This gear passes a servo's drive to the hollow input shaft of a robot's swivel reducer. Heights are from the shaft's end face, upward.
- Shaft: Ø64 outside, Ø45 bore, six M4 threads on a 55 mm circle in its end.
- Pinion: 36 teeth, module 2, 20°, 94 mm from the shaft's axis, teeth from 7 to 22 mm up. The gear turns 36/58 as fast.
- A fixed tube passes through the middle. It is Ø41 up to 3 mm, widens to Ø45 at 8 mm, and stays Ø45 above. A 61909 ball bearing (45 × 68 × 12) on it must steady the gear.
- Room: Ø126, with a roof 26 mm up.
- 7 N m steady, 18 N m peak, 1,770 rpm, both directions, in grease.
- 1,500 a year.

The ratio and the 94 mm centres fix 58 teeth of module 2, so the gear is 120 mm across its tips. The peak tooth force is only 18 / 0.058 = 310 N. Wear over years of reversing matters more than strength, so I take 16MnCr5, hob it, case-harden it and grind the seats.

The pinion pushes from one side. I sink the bearing into the gear's face, within the 15 mm tooth width. Its middle is then 1.5 mm from the middle of the teeth, and the push hardly tilts the gear. The Ø67.98 seat grips the outer ring.

Below the teeth a Ø76 boss fits 3 mm over the shaft and centres the gear. A 5 mm web rests on the shaft's end and takes the six M4 screws. Its 45 mm bore clears the tube, which is still narrow there. The teeth are thinned by 0.1 mm for running play.

CAD program (CadQuery, mm):

```python
"""J1 centre gear. Here z = 0 is the underside of the teeth, 7 mm above the shaft's end face."""

import math
import cadquery as cq

PIN_TIGHT = 0.02
LEAD = 0.5
CLEAR = {4: 4.5}
HUB, BORE = 64, 45
BEARING_D, BEARING_WIDE = 68, 12
MODULE, WHEEL, WIDE, BACKLASH = 2, 58, 15, 0.1
SUNK, DROP, WEB, BOSS = 3, 7, 5, 76
BOLT_PCD, BOLT_COUNT = 55, 6


def polar(radius, degrees):
    return radius * math.cos(math.radians(degrees)), radius * math.sin(math.radians(degrees))


def involute(teeth):
    """The outline of a spur gear of 20 degrees, with a tooth on the x axis."""
    m, pressure = MODULE, math.radians(20)
    pitch = m * teeth / 2
    base, root, tip = pitch * math.cos(pressure), pitch - 1.25 * m, pitch + m

    def half(r):
        a = math.acos(min(base / r, 1))
        return math.degrees((math.pi * m / 2 - BACKLASH) / (2 * pitch) + math.tan(pressure) - pressure - math.tan(a) + a)

    outline = cq.Workplane("XY")
    for k in range(teeth):
        up, down = ([polar(r, 360 * k / teeth + side * half(r)) for r in (root, pitch, tip)] for side in (-1, 1))
        outline = outline.lineTo(*up[0]) if k else outline.moveTo(*up[0])
        outline = outline.threePointArc(up[1], up[2]).lineTo(*down[2]).threePointArc(down[1], down[0])
    return outline.close()


def centre_gear_blank():
    tip, top = MODULE * (WHEEL + 2), WIDE
    seat = BEARING_D - PIN_TIGHT
    end, web, shoulder = -DROP - SUNK, WEB - DROP, top - BEARING_WIDE
    outside = [(BOSS, end), (BOSS, -1), (BOSS + 2, 0), (tip - 2 * LEAD, 0), (tip, LEAD), (tip, top - LEAD), (tip - 2 * LEAD, top)]
    inside = [(HUB + 2 * LEAD, end), (HUB, end + LEAD), (HUB, -DROP), (BORE, -DROP), (BORE, web), (HUB - 0.5, web), (HUB - 0.5, shoulder),
              (seat, shoulder), (seat, top - LEAD), (seat + 2 * LEAD, top)]
    profile = [(d / 2, z) for d, z in outside + inside[::-1]]
    return cq.Workplane("XZ").polyline(profile).close().revolve(360, (0, 0), (0, 1))


gear = centre_gear_blank().intersect(involute(WHEEL).extrude(WIDE, both=True))

bolts = (
    cq.Workplane("XY", origin=(0, 0, WEB - DROP))
    .polarArray(BOLT_PCD / 2, 0, 360, BOLT_COUNT)
    .circle(CLEAR[4] / 2)
    .extrude(-WEB)
)

result = gear.cut(bolts)
```
